A live copper comb lies along the top of six fuse holders, at 500 V DC. An electrician changes fuses right beside it, so it must be shut in on all sides.

Datum: the comb's underside, at mid length, on the front face of its teeth; x to the right, y toward the wall, z up.
- The comb is 94 long, 1.5 thick and reaches to y = 26. The holders' tops are at z = -1.5, over a row 106.8 wide.
- An M6 stud at (8.9, 17.5) rises to z = 12, with a nut and a 12.2 mm washer on a lug 14 wide, whose top is at z = 4.5.
- The lug's cable leaves upward at (8.9, 2) in a 12 mm sleeve.
- M3 threads in the comb at (±35.6, 13) take nylon pan screws with 5.6 mm heads; steel ones would be live to the touch.
- To the right, a neighbouring terminal begins at x = 58.

It must not feed a fire. 4,000 a year.

A shallow cap with a dome suits injection moulding in a small, straight tool. The material is polycarbonate of class V0, with even 1.5 mm walls and 1° of draft.

The cap is 106.8 x 36 mm at its rim, the full width of the holders. The rim ends at z = -1.3, 0.2 mm above them, so that it never holds the cover off its screws. A flat top at 6.5 mm clears the lug. Only over the stud does it rise, in a dome 16.5 mm wide with its top at z = 14.5, which leaves 1 mm above the stud's end.

At each screw a 6.6 mm well goes down to a floor that rests on the comb. The screw so clamps 1.5 mm of plastic to copper and does not bend the roof.

The sleeve passes through a 12.5 mm hole, too tight for a finger beside it. The cover therefore has to be threaded onto the cable before its second end is crimped.

The model, in OpenSCAD:

```openscad
// Comb cover. Shuts the comb and its feed stud in against the tops of the holders.

$fn = 96;

MOULD_FILLET = 0.4;
STRINGS = 6;
MODULE = 17.8;
COMB = 1.5;
COMB_SPINE = 26;
FEED = [MODULE / 2, 17.5];  // the stud that takes the summed current off the spine, over the fourth holder
FEED_REACH = 15.5;
FEED_SLEEVE = 12;
COVER_WIDTH = 36;
COVER_Y = 10.5;
COVER_RIM = -1.3;
COVER_TOP = 6.5;
COVER_CORNER = 2.5;
DOME = 16.5;
DOME_TOP = 14.5;
COVER_WELL = 6.6;
COVER_SCREWS = 4 * MODULE;
SMALL_HOLE = 3.4;
WALL = 1.5;
COVER_FIXINGS = [for (s = [-1, 1]) [s * COVER_SCREWS / 2, COMB_SPINE / 2]];
TAPER = 1;
SETBACK = MOULD_FILLET * tan(45 - TAPER / 2);  // from a drafted edge to the end of its fillet
eps = 0.01;


// The points of a mould fillet about a centre, from one angle to another.
function arc(centre, from, to, steps = 10) =
    [for (i = [0 : steps])
        let (a = from + (to - from) * i / steps)
        centre + MOULD_FILLET * [cos(a), sin(a)]];


// A drafted block with rounded corners and a filleted top edge.
module block(length, width, z0, z1, corner, below = 0) {
    top_radius = corner - (z1 - z0) * tan(TAPER);
    hull()
        for (x = [-1, 1], y = [-1, 1])
            translate([x * (length / 2 - corner), y * (width / 2 - corner), 0])
                rotate_extrude()
                    polygon(concat(
                        [[0, z0 - below], [corner + below * tan(TAPER), z0 - below]],
                        arc([top_radius - SETBACK, z1 - MOULD_FILLET], TAPER, 90),
                        [[0, z1]]
                    ));
}


// A drafted round boss, filleted at its foot and its top.
module boss(diameter, z0, z1) {
    radius = diameter / 2;
    top_radius = radius - (z1 - z0) * tan(TAPER);
    rotate_extrude()
        polygon(concat(
            [[0, z0 - eps], [radius + SETBACK, z0 - eps]],
            arc([radius + SETBACK, z0 + MOULD_FILLET], 270, 180 + TAPER),
            arc([top_radius - SETBACK, z1 - MOULD_FILLET], TAPER, 90),
            [[0, z1]]
        ));
}


// The cutter for a drafted well, filleted at its floor and its mouth.
module well(diameter, floor_z, mouth_z) {
    radius = diameter / 2;
    floor_radius = radius - (mouth_z - floor_z) * tan(TAPER);
    rotate_extrude()
        polygon(concat(
            [[0, floor_z]],
            arc([floor_radius - SETBACK, floor_z + MOULD_FILLET], 270, 360 - TAPER),
            arc([radius + SETBACK, mouth_z - MOULD_FILLET], 180 - TAPER, 90),
            [[radius + SETBACK, mouth_z + eps], [0, mouth_z + eps]]
        ));
}


// The outside of the comb's cover, or the room one wall further in.
module cover_form(inset, below = 0) {
    top = COVER_TOP - inset;
    dome = DOME_TOP - inset;
    difference() {
        union() {
            translate([0, COVER_Y, 0])
                block(STRINGS * MODULE - 2 * inset, COVER_WIDTH - 2 * inset,
                      COVER_RIM, top, COVER_CORNER - inset, below);
            translate(FEED)
                boss(DOME - 2 * inset, top, dome);
        }
        for (at = COVER_FIXINGS)
            translate(at)
                well(COVER_WELL + 2 * inset, COMB + WALL - inset, top);
    }
}


difference() {
    cover_form(0);
    cover_form(WALL, below = eps);
    translate([FEED[0], FEED[1] - FEED_REACH, COMB])
        cylinder(d = FEED_SLEEVE + 0.5, h = COVER_TOP - COMB + eps);
    for (at = COVER_FIXINGS)
        translate([at[0], at[1], COMB - eps])
            cylinder(d = SMALL_HOLE, h = COVER_TOP - COMB + 2 * eps);
}
```
